An aluminium door on an RF instrument hangs on loose pins, which are no reliable earth. Whenever it is shut, something on the front panel must press on its bare left edge and carry earth and stray 13.56 MHz current.

Datum: the plane of that edge with the door shut, and the panel's face. The edge spans 12 to 24 in front of the panel, with a 0.5 chamfer at the front. The door turns about an upright pin 11.5 right of the edge and 18 off the panel. As it opens, its front corner swings 1.25 left of the datum before it clears.

Two M4 screws are available in the panel, 6 left of the datum and 24 apart in height. The case's cover begins 15.8 left of the datum. The door is opened many times a day by hand, so the drag must stay small. One per instrument, 300 a year.

A spring leaf wipes the edge clean at every closing and follows a door that floats. It is spring-hard phosphor bronze, 0.3 thick and 40 wide, laser-cut, folded once and nickel-plated so that it stays conductive against aluminium.

The foot is 11 long, inside the 15.8 available, with two 4.5 holes. The leaf stands 21 off the panel and overlaps the door's edge by 9. It is drawn square, as it lies against the shut door. Free, it leans 2 degrees toward the door, 0.7 mm at the tip. The shut door bears on it with the edge's back corner, 12 above the fold, and holds it back 0.42 mm there. The contact force is 3 x 110,000 x 0.09 x 0.42 / 12³, about 7 N.

Opening is the hard case. The corner pushes the leaf 1.9 mm in all, 18 above the fold. The force there is 3 x 110,000 x 0.09 x 1.9 / 18³, about 10 N, and the bending stress about 290 MPa. As the door swings on, the corner slides toward the fold and the lever shortens. At 15.8 above the fold the push is still 1.6 mm, and force and stress peak at about 12 N and 320 MPa, which spring-hard bronze bears repeatedly.

The part in FreeCAD (millimetres):

```python
"""Door contact."""

import math

import FreeCAD as App
import Part
from FreeCAD import Vector

PLATE = 2
BEND_R = 1.5
CLEAR = {2.5: 2.9, 3: 3.4, 4: 4.5}  # ISO 273 clearance holes
CONTACT_W = 40
CONTACT_T = 0.3
CONTACT_FOOT = 11
CONTACT_RISE = 21
CONTACT_HOLES = [(-6, -12), (-6, 12)]
STRIP_CORNER = 2


def pierce(shape, places, d):
    """Holes through the sheet that lies at each place."""
    holes = [Part.makeCylinder(d / 2, 2 * PLATE, Vector(x, y, -PLATE)) for x, y in places]
    return shape.cut(holes)


def folded_strip(foot, rise, width, thickness):
    """A strip with one square bend and clipped corners; the bend's outside lies on the origin."""
    y = -width / 2
    outer_r = BEND_R + thickness

    def point(x, z):
        return Vector(x, y, z)

    def bend(radius):
        """Middle point of a bend arc."""
        d = radius * math.sqrt(0.5)
        return point(-outer_r + d, outer_r - d)

    section = Part.Wire([
        Part.LineSegment(point(-foot, 0), point(-outer_r, 0)).toShape(),
        Part.Arc(point(-outer_r, 0), bend(outer_r), point(0, outer_r)).toShape(),
        Part.LineSegment(point(0, outer_r), point(0, rise)).toShape(),
        Part.LineSegment(point(0, rise), point(-thickness, rise)).toShape(),
        Part.LineSegment(point(-thickness, rise), point(-thickness, outer_r)).toShape(),
        Part.Arc(point(-thickness, outer_r), bend(BEND_R), point(-outer_r, thickness)).toShape(),
        Part.LineSegment(point(-outer_r, thickness), point(-foot, thickness)).toShape(),
        Part.LineSegment(point(-foot, thickness), point(-foot, 0)).toShape(),
    ])
    strip = Part.Face(section).extrude(Vector(0, width, 0))

    # the four corner edges are the only ones as short as the sheet is thick
    corners = [e for e in strip.Edges if abs(e.Length - thickness) < 1e-4]
    return strip.makeChamfer(STRIP_CORNER, corners)


contact = folded_strip(CONTACT_FOOT, CONTACT_RISE, CONTACT_W, CONTACT_T)
contact = pierce(contact, CONTACT_HOLES, CLEAR[4])

result = contact
Part.show(result)
```
